This part carries the drive from a robot's base motor to a spur gear of 95 teeth, module 1.5, 20°, without profile shift. The axes are 96 mm apart.

Lengths count from the free end of the motor shaft, in mm. The shaft is 22 across and 42 long. Its key is 6 wide, reaches from 2 to 29, and its top is 13.5 from the axis. The mating teeth lie from 1 to 15. The motor is lowered in with this part already on its shaft, through a hole 60 across.

The motor gives 4.8 N m steadily and 14.4 N m at a peak, in both directions, at up to 3,000 rpm. Play at this mesh shows at the welding torch. The gears run in grease. Our shop hobs teeth but can't grind them. We make 2,000 robots a year, with one of these in each.

The centre distance fixes the teeth: 2 × 96 / 1.5 − 95 = 33. Their tips are 52.5 mm across and pass the 60 mm hole.

Without tooth grinding, a quench after hobbing would leave its distortion in the mesh. I therefore take 42CrMo4 bar that is already quenched and tempered, turn it, grind the bore, and hob the teeth last, located on that bore. A peak puts 14.4 / 0.02475 = 582 N on the teeth. The flank pressure is about 500 MPa, or 620 with a load factor of 1.5, which steel of 300 HB bears.

The teeth are 16 mm wide and overlap the mating gear by 1 mm at each side. Behind them a hub takes the length to 30 mm and holds an M5 set screw that bears on the key. At 42 mm the hub is smaller than the 45.75 mm root circle, so the hob runs out freely. The keyway is broached, with 9 mm of steel between it and the tooth roots.

The part in build123d (millimetres):

```python
"""J1 pinion."""

import math
from typing import NamedTuple
from build123d import *

class Cut(NamedTuple):
    """A machined feature. Its mouth looks along way and lies at that level; spots are in the two other axes."""

    kind: str  # drill, passage (blind, ends in the drill's point), tap, ream, sink (counterbore), seat (H7, with lead-in), recess, face, pocket, keyseat
    way: str
    at: float
    spots: list
    d: object  # diameter, or (width, height) of a face, pocket or keyseat
    depth: float
    through: bool = False
    cored: float = 0  # the hole that is there before the cut
    pitch: float = 0  # of a fine thread


class Servo(NamedTuple):
    """An AC servo with brake and absolute encoder."""

    frame: float
    flange: float
    stator: float
    brake: float
    encoder: float
    spigot: float
    circle: float
    screw: float
    shaft: float
    reach: float


class Gear(NamedTuple):
    module: float
    teeth: int
    start: float
    end: float
    shift: float = 0
    backlash: float = 0.08  # by which its teeth are thinned


def polar(radius, angle, centre=(0, 0)):
    return centre[0] + radius * math.cos(math.radians(angle)), centre[1] + radius * math.sin(math.radians(angle))


DRAFT = 1
LEAD_IN = 0.5
POCKET_R = 9.5
PITCH = {3: 0.5, 4: 0.7, 5: 0.8, 6: 1, 8: 1.25, 10: 1.5, 12: 1.75, 16: 2}
SERVO_1000 = Servo(130, 14, 88, 32, 30, 110, 145, 8, 22, 42)  # the base motor
KEYS, KEY_ROOM = {8: (3, 5.2), 14: (5, 9), 22: (6, 13.5), 50: (3, 26.2)}, 0.3  # by shaft: width, top over the axis; those for 14 and 22 are to DIN 6885
J1_PINION = Gear(1.5, 33, 0, 16)
J1_PINION_HUB, J1_PINION_LENGTH = 42, 30
J1_PINION_TAP = Cut("tap", "+X", J1_PINION_HUB / 2, [(0, 23)], 5, J1_PINION_HUB / 2 - KEYS[SERVO_1000.shaft][1], True)
CUT = Mode.SUBTRACT


def point(way, at, spot=(0, 0)):
    """The point at that level of the axis, and at that spot in the two other axes."""
    place = list(spot)
    place.insert("XYZ".index(way[-1]), at)
    return Vector(*place)


def direction(way):
    return point(way, -1 if way[0] == "-" else 1)


def level(axis, at):
    """The sketch plane across an axis."""
    return {"X": Plane.YZ.offset(at), "Y": Plane.XZ.offset(-at), "Z": Plane.XY.offset(at)}[axis[-1]]


def seat(way, at, spot=(0, 0), turn=0):
    """The place of a piece whose z axis points that way."""
    return Plane(point(way, at, spot), x_dir=point(way, 0, (1, 0)), z_dir=direction(way)).location * Rot(0, 0, turn)


def oblong(spot, width, height, radius=0, angle=0):
    with BuildSketch() as sketch:
        with Locations(spot):
            if radius:
                RectangleRounded(width, height, radius, rotation=angle)
            else:
                Rectangle(width, height, rotation=angle)
    return sketch.sketch


def pad(axis, start, end, sketch, mode=Mode.ADD, edge=0, parting=None):
    """Extrudes a sketch between two levels of an axis; edge rounds both its rims. With a parting, the sketch lies at that level, and the walls have draft from there."""
    if parting is None:
        prism = extrude(level(axis, start) * sketch, amount=abs(end - start), dir=point(axis, end - start).normalized(), mode=Mode.PRIVATE)
    else:
        plane = level(axis, parting)
        rises = [point(axis, to - parting).dot(plane.z_dir) for to in (start, end) if to != parting]
        halves = [Solid.extrude_taper(sketch.face(), (0, 0, abs(rise)), DRAFT) for rise in rises]
        halves = [plane * (half if rise > 0 else half.mirror(Plane.XY)) for half, rise in zip(halves, rises)]
        prism = halves[0] + halves[1:]
    if edge:
        ends = prism.faces().filter_by(getattr(Axis, axis))
        prism = prism.solid().fillet(edge, [e for face in ends for e in face.edges()])
    add(prism, mode=mode)


def half_section(profile):
    """The half section of a round piece, from its (diameter, height) corners."""
    return Face(Wire.make_polygon([(d / 2, 0, z) for d, z in profile]))


def steps(bore, start, *lands):
    """The profile of a stepped round piece: its bore, where it starts, and (diameter, end) of each land."""
    profile = [(bore, start)]
    for d, end in lands:
        profile += [(d, profile[-1][1]), (d, end)]
    return profile + [(bore, profile[-1][1])]


def thread_pitch(cut):
    return cut.pitch or PITCH[cut.d]


def drilled_depth(cut):
    """How deep the drill's full diameter goes under a blind thread or reamed hole."""
    return cut.depth + (2 * thread_pitch(cut) if cut.kind == "tap" else 1)


def cutter(cut):
    """The room that a feature takes, below its mouth at z = 0."""
    if cut.kind in ("face", "pocket"):
        return Solid.extrude(oblong((0, 0), *cut.d, POCKET_R * (cut.kind == "pocket")).face(), (0, 0, -cut.depth))
    if cut.kind == "keyseat":
        with BuildSketch() as slot:
            SlotOverall(*cut.d[::-1], rotation=90)
        return Solid.extrude(slot.sketch.face(), (0, 0, -cut.depth))
    profile = [(0, 0), (cut.d, 0), (cut.d, -cut.depth), (0, -cut.depth)]
    if cut.kind == "seat":
        profile[1:2] = [(cut.d + 2 * LEAD_IN, 0), (cut.d, -LEAD_IN)]
    if cut.kind == "passage":
        profile[-1] = (0, -cut.depth - 0.3 * cut.d)
    if cut.kind in ("tap", "ream") and not cut.through:
        core = cut.d - (thread_pitch(cut) if cut.kind == "tap" else 0.2)
        profile[-1:] = [(core, -cut.depth), (core, -drilled_depth(cut)), (0, -drilled_depth(cut) - 0.18 * core)]
    return Solid.revolve(half_section(profile), 360, Axis.Z)


def machine(*cuts, frame=Location()):
    """Cuts faces, seats and patterns of holes."""
    for cut in cuts:
        tool = cutter(cut)
        add([tool.moved(frame * seat(cut.way, cut.at, spot)) for spot in cut.spots], mode=CUT)


def gear_outline(gear):
    """Involute teeth of 20 degrees, the first on +x."""
    pressure, pitch = math.radians(20), gear.module * gear.teeth / 2
    base, root, tip = pitch * math.cos(pressure), pitch + gear.module * (gear.shift - 1.25), tip_diameter(gear) / 2
    thickness = gear.module * (math.pi / 2 + 2 * gear.shift * math.tan(pressure)) - gear.backlash

    def half_angle(r):
        roll = math.acos(min(base / r, 1))
        return math.degrees(thickness / (2 * pitch) + math.tan(pressure) - pressure - math.tan(roll) + roll)

    foot = max(root, base)
    edges, step, radii = [], 360 / gear.teeth, [foot + (tip - foot) * (k / 6) ** 1.5 for k in range(7)]
    for k in range(gear.teeth):
        rising, falling = ([Vector(polar(r, k * step + side * half_angle(r))) for r in radii] for side in (-1, 1))
        gap = [falling[0], *[polar(r, angle) for r, angle in ((root, k * step + half_angle(foot)), (root, (k + 1) * step - half_angle(foot))) if root < foot], polar(foot, (k + 1) * step - half_angle(foot))]
        edges += [Edge.make_spline(rising), Edge.make_line(rising[-1], falling[-1]), Edge.make_spline(falling[::-1]), *map(Edge.make_line, gap, gap[1:])]
    return Face(Wire(edges))


def tip_diameter(gear):
    return gear.module * (gear.teeth + 2 + 2 * gear.shift)


def cut_teeth(gear):
    gaps = Face(Wire.make_circle(tip_diameter(gear) / 2 + 2), [gear_outline(gear).outer_wire()])
    pad("Z", gear.start, gear.end, gaps, CUT)


def keyway(bore, start, end):
    width, top = KEYS[bore]
    pad("Z", start, end, oblong(((top + KEY_ROOM) / 2, 0), top + KEY_ROOM, width), CUT)


J1_PINION_BLANK = steps(SERVO_1000.shaft, 0, (tip_diameter(J1_PINION), J1_PINION.end), (J1_PINION_HUB, J1_PINION_LENGTH))

with BuildPart() as pinion:
    revolve(half_section(J1_PINION_BLANK), Axis.Z)
    keyway(SERVO_1000.shaft, 0, J1_PINION_LENGTH)
    machine(J1_PINION_TAP)
    cut_teeth(J1_PINION)

result = pinion.part
```
